At the tail of a small drone we need a seat for the video antenna's SMA bulkhead socket: 6.35 mm thread, 8 mm hexagon behind it. The antenna should lean back about 30 degrees, and its nut must tighten without a spanner behind.

Positions are along the centre line from the craft's centre, nose positive. The part sits on a flat plate with M2-tapped points below it at y = -27.7 and -59 mm. Between them a window in the plate passes the lead. It is 11.5 mm wide at its front end, y = -31.5 mm, and tapers to 2.9 mm at y = -50 mm. The plate is 2.5 mm thick, and the lower half of the window is taken from y = -50 to -45 mm. Against the plate's underside, a receiver case 7 mm wide covers the window from y = -38.5 mm back.

A battery lies forward of y = -30 mm, 2.8 mm above the plate, over the front point; M2 heads are 1.2 mm high. The socket takes 20 N sideways in a crash. 2,000 a year.

An antenna is a lever in every crash, so the holder is TPU and gives way. It is an injection-moulded wedge on a 2 mm foot that spans both fixing points.

The socket's seat is a disc raised by 0.6 mm, tilted 30 degrees, about 10.5 mm above the plate near y = -43.5 mm. Carried down along that tilt, the bore comes out near y = -37 mm, over the wide part of the window, so the lead drops straight through. Under a 2.6 mm wall, an 8 mm hexagon pocket grips the socket while its nut is tightened.

A recess 0.7 mm deep puts the front screw head 2.5 mm above the plate, under the battery. A tapered key, 1.2 mm deep, fits the narrow end of the window and stops the holder from twisting.

The tail of the wedge would be a thick lump, so a 2 mm hole cores it out. It runs parallel to the socket's bore, so the part can be drawn off both slanted pins together.

CAD program (build123d, mm):

```python
"""Video antenna holder. A faceted wedge on the tail; x and y are the frame's."""

from math import cos, radians, sin, tan
from build123d import *

POST_R = 27.7  # from the craft's centre to the front fixing point
TAIL_Y = -59
SPINE_POSTS = [(0, POST_R), (0, -POST_R)]
TAIL_POST = (0, TAIL_Y)
M2_CLOSE = 2.2
LEAD_IN = 0.3
TAIL_R = 2.6
TAIL_ANGLE = 13
TAIL_RAIL = 3.2
FOOT_T = 2
SPOT_D, SPOT_DEEP = 4, 0.7  # sinks the front screw's head, which lies under the battery
KEY_H, KEY_PLAY = 1.2, 0.05  # the key in the plate's window locates the holder
SMA_BORE, SMA_TILT, SMA_Y, SMA_H = 6.4, 30, -43.2, 10
SMA_ROOM, SMA_WALL = 8, 2  # a pocket that grips the socket's 8 mm hexagon
SMA_SEAT_D, SMA_SEAT_H = 9.2, 0.6
WEDGE_H, WEDGE_LEAN, WEDGE_NOSE_R, WEDGE_NOSE_ANGLE = 14, 7, 3.2, 35
WEDGE_FOOT_Y, WEDGE_FRONT_LEAN = -30.3, 33
FACET_X, FACET_TURN, FACET_LEAN = 5, 42, 33
WEDGE_EDGE = 1.2
WEDGE_CORE_D, WEDGE_CORE_AT = 2, 9  # cores the thick tail out from below, behind the socket and parallel to it
KEY_FROM, KEY_TO, KEY_R = 9, 14, 0.6  # the key's ends, forward of the tail fixing point; it stops the holder from twisting


def edge(point, heading, aside=0.0):
    """A straight edge with that heading, which passes so far to the left of the point."""
    return point[0] - aside * sin(radians(heading)), point[1] + aside * cos(radians(heading)), heading


def meet(a, b):
    """Where two edges cross."""
    run = ((b[0] - a[0]) * sin(radians(b[2])) - (b[1] - a[1]) * cos(radians(b[2]))) / sin(radians(b[2] - a[2]))
    return a[0] + run * cos(radians(a[2])), a[1] + run * sin(radians(a[2]))


def corners(*run):
    """Corners (x, y, radius) of a run of edge, radius, edge, radius, ..., edge."""
    return [(*meet(a, b), radius) for a, radius, b in zip(run[::2], run[1::2], run[2::2])]


def both_sides(half):
    """The right half of an outline, closed by its mirror image."""
    return half + [(-x, y, r) for x, y, r in reversed(half) if abs(x) > 1e-6]


def rounded(points):
    """The face inside corners (x, y, radius)."""
    if sum(a[0] * b[1] - a[1] * b[0] for a, b in zip(points, points[1:] + points[:1])) < 0:
        points = points[::-1]
    with BuildSketch(mode=Mode.PRIVATE) as sketch:
        with BuildLine():
            ends = []
            for before, (x, y, r), after in zip(points[-1:] + points, points, points[1:] + points[:1]):
                here = Vector(x, y)
                back, on = (Vector(before[:2]) - here).normalized(), (Vector(after[:2]) - here).normalized()
                reach = r / tan(radians(back.get_angle(on)) / 2)
                ends.append((here + back * reach, here + on * reach))
                if r:
                    TangentArc(*ends[-1], tangent=-back)
            for (_, start), (end, _) in zip(ends, ends[1:] + ends[:1]):
                if (end - start).length > 1e-6:
                    Line(start, end)
        make_face()
    return sketch.face()


MIDDLE = edge((0, 0), 90)
TAIL_EDGE = edge(TAIL_POST, 270 - TAIL_ANGLE, TAIL_R)


def keys(plan, height=KEY_H):
    """Keys of that plan, standing on z = 0, with a lead-in at the top."""
    with BuildPart(mode=Mode.PRIVATE) as key:
        extrude(plan, height)
        chamfer(key.edges().group_by(Axis.Z)[-1], LEAD_IN)
    return key.part


def tail_window_key():
    """For the tail window; y is measured from the tail standoff."""
    flank = edge((0, 0), 270 - TAIL_ANGLE, TAIL_R - TAIL_RAIL - KEY_PLAY)
    return keys(rounded(both_sides(corners(edge((0, KEY_TO), 0), KEY_R, flank, KEY_R, edge((0, KEY_FROM), 180)))))


def sma_seat():
    return Plane((0, SMA_Y, SMA_H), x_dir=(1, 0, 0), z_dir=(0, -sin(radians(SMA_TILT)), cos(radians(SMA_TILT))))


front = SPINE_POSTS[1]
plan = rounded(both_sides(corners(
    MIDDLE, WEDGE_NOSE_R, edge(front, -WEDGE_NOSE_ANGLE, WEDGE_NOSE_R), WEDGE_EDGE, TAIL_EDGE, TAIL_R, MIDDLE)))
block = rounded(both_sides(corners(edge(front, 0), 0, TAIL_EDGE, 0, edge(TAIL_POST, 180, 1))))
seat, pilot = sma_seat(), Pos(TAIL_POST) * tail_window_key().mirror(Plane.XY)
brow = Plane((0, WEDGE_FOOT_Y, FOOT_T), z_dir=(0, cos(radians(WEDGE_FRONT_LEAN)), sin(radians(WEDGE_FRONT_LEAN))))
facets = [Plane((side * FACET_X, WEDGE_FOOT_Y, FOOT_T), z_dir=Vector(0, 1, tan(radians(FACET_LEAN))).rotate(Axis.Z, -side * FACET_TURN))
          for side in (1, -1)]
with BuildPart() as holder:
    extrude(block, WEDGE_H, taper=WEDGE_LEAN)
    for plane in (seat, brow, *facets):
        split(bisect_by=plane, keep=Keep.BOTTOM)
    split(bisect_by=Plane.XY.offset(FOOT_T), keep=Keep.TOP)
    fillet(holder.edges().filter_by(lambda e: e.center().Z > FOOT_T + 0.1), WEDGE_EDGE)
    extrude(plan, FOOT_T, taper=WEDGE_LEAN)
    add(pilot)
    with Locations(seat):
        Cylinder(SMA_SEAT_D / 2, 2 * SMA_SEAT_H)
        Hole(SMA_BORE / 2)
    with BuildSketch(seat.offset(-SMA_WALL)):
        RegularPolygon(SMA_ROOM / 2, 6, major_radius=False, rotation=30)
        with Locations((0, -WEDGE_CORE_AT)):
            Circle(WEDGE_CORE_D / 2)
    extrude(amount=-WEDGE_H, mode=Mode.SUBTRACT)
    with Locations(front, TAIL_POST):
        Hole(M2_CLOSE / 2, 2 * FOOT_T)
    with Locations((*front, FOOT_T)):
        Hole(SPOT_D / 2, SPOT_DEEP)

result = holder.part
```
